Between the two stages of a miniature planetary reducer, one member must be turned by the first stage's planets and drive those of the second.

- First stage, in front: three nylon planets, orbit radius 1.5 mm, bore 0.63 mm with a 0.1 mm, 45° countersink toward the member, 1.7 mm long, middle of the teeth 1.15 mm from the member's face. A fixed spacer is 1.8 mm from that face.
- Second stage, behind: three nylon planets of 14 teeth, module 0.12, 20°, profile shift 0.2, 1.96 mm across the tips and 1.42 mm across the roots, on the same orbit; their teeth lie 0.05 to 1.25 mm behind the member. They need a 10-tooth sun. The next carrier is 1.8 mm behind.
- Room between the two sets of planets: 0.9 mm.
- It turns inside ring teeth with a 4.52 mm inner diameter.
- Torque 0.86 mN·m, up to 940 rpm.
- No bearing of its own: the planets centre it.

200,000 a year, greased.

Each pin takes 0.86/(3 x 1.5) = 0.19 N at 1.15 mm. In a 0.6 mm pin that is about 10 MPa, low enough for acetal, which also runs well against nylon teeth. So disc, pins and sun are one moulding with no shaft or joint between them.

The disc is 0.8 mm thick in its 0.9 mm gap, and 4.3 mm across, leaving 0.11 mm all round inside the ring's teeth. With no bearing it floats and settles between the planets, which shares the load among them.

The sun is 1.4 mm long: it reaches past the planets' 1.2 mm of teeth and stays 0.4 mm off the carrier behind. Its tooth ends are bevelled so that it slides into mesh blind, down the barrel. The pins are 1.65 mm long with chamfered tips and a 0.1 mm root fillet. The gate lies on a flat of the rim, clear of the ring.

CAD program (CadQuery, mm):

```python
"""Sun carrier. The first stage's carrier, with the second stage's sun on its back.

z = 0 is the back of the disc; z runs forward, to the first stage.
"""

import math
import cadquery as cq

FINE_LEAD_IN = 0.1  # here the fillet at the pins' roots
END_PLAY = 0.05
MODULE = 0.12
SUN = (10, 0.35, 0.48, 0.75)  # teeth, shift, inner and outer radius
THINNING = 0.016  # of every tooth; with 0.04 at the tips, each mesh has 0.035 of radial room
PLANETS, ORBIT_R, FACE_W, TOOTH_LEAD_IN = 3, 1.5, 1.2, 0.2
AXLE_D = 0.6
AXLE_CHAMFER = 0.15
PAD_H = 0.5
PLANET_W = FACE_W + PAD_H
SUN_W = 1.4  # the sun reaches past the planets' teeth
CARRIER_D = 4.3
CARRIER_T = 0.8
CARRIER_FLAT_R = 1.85


def polar(radius, angle):
    return radius * math.cos(angle), radius * math.sin(angle)


def involute(teeth, shift, inner, outer, thinning=THINNING):
    """A 20 degree involute outline between two radii, with a tooth on the x axis."""
    pressure = math.radians(20)
    pitch_r = MODULE * teeth / 2
    base_r = pitch_r * math.cos(pressure)
    thickness = MODULE * (math.pi / 2 + 2 * shift * math.tan(pressure)) - thinning

    def half(radius):
        angle = math.acos(min(base_r / radius, 1))
        return thickness / (2 * pitch_r) + math.tan(pressure) - pressure - math.tan(angle) + angle

    start = max(inner, base_r)
    middle = (start + outer) / 2
    step = 2 * math.pi / teeth
    outline = cq.Workplane("XY").moveTo(*polar(inner, -half(start)))
    for k in range(teeth):
        at = k * step
        if inner < start:
            outline = outline.lineTo(*polar(start, at - half(start)))
        outline = (
            outline
            .threePointArc(polar(middle, at - half(middle)), polar(outer, at - half(outer)))
            .threePointArc(polar(outer, at), polar(outer, at + half(outer)))
            .threePointArc(polar(middle, at + half(middle)), polar(start, at + half(start)))
        )
        if inner < start:
            outline = outline.lineTo(*polar(inner, at + half(start)))
        outline = outline.threePointArc(polar(inner, at + step / 2), polar(inner, at + step - half(start)))
    return outline.close()


def gear(form, length):
    """Teeth from z = 0 upward. Their upper ends are bevelled, so that they slide into mesh."""
    outer = form[3]
    bevel = (
        cq.Workplane("XZ")
        .polyline([
            (outer - TOOTH_LEAD_IN, length),
            (outer + TOOTH_LEAD_IN, length - 2 * TOOTH_LEAD_IN),
            (outer + TOOTH_LEAD_IN, length),
        ])
        .close()
        .revolve(360, (0, 0, 0), (0, 1, 0))
    )
    return involute(*form).extrude(length).cut(bevel)


def gated_disc(d, flat_r):
    """A circle with a flat, where the stub of a gate touches nothing."""
    y = math.sqrt((d / 2) ** 2 - flat_r**2)
    return cq.Workplane("XY").moveTo(-flat_r, -y).threePointArc((d / 2, 0), (-flat_r, y)).close()


def carrier(thickness):
    """A disc with a pin on its top for each planet."""
    return (
        gated_disc(CARRIER_D, CARRIER_FLAT_R)
        .extrude(thickness)
        .faces(">Z")
        .workplane(origin=(0, 0, 0))
        .polarArray(ORBIT_R, 0, 360, PLANETS)
        .circle(AXLE_D / 2)
        .extrude(PLANET_W - END_PLAY)
        .faces(">Z")
        .edges()
        .chamfer(AXLE_CHAMFER)
        .edges("%CIRCLE")
        .filter(lambda e: abs(e.Center().z - thickness) < 1e-4 and e.radius() < AXLE_D)
        .fillet(FINE_LEAD_IN)
    )


result = carrier(CARRIER_T).union(gear(SUN, SUN_W).rotate((0, 0, 0), (1, 0, 0), 180))
```
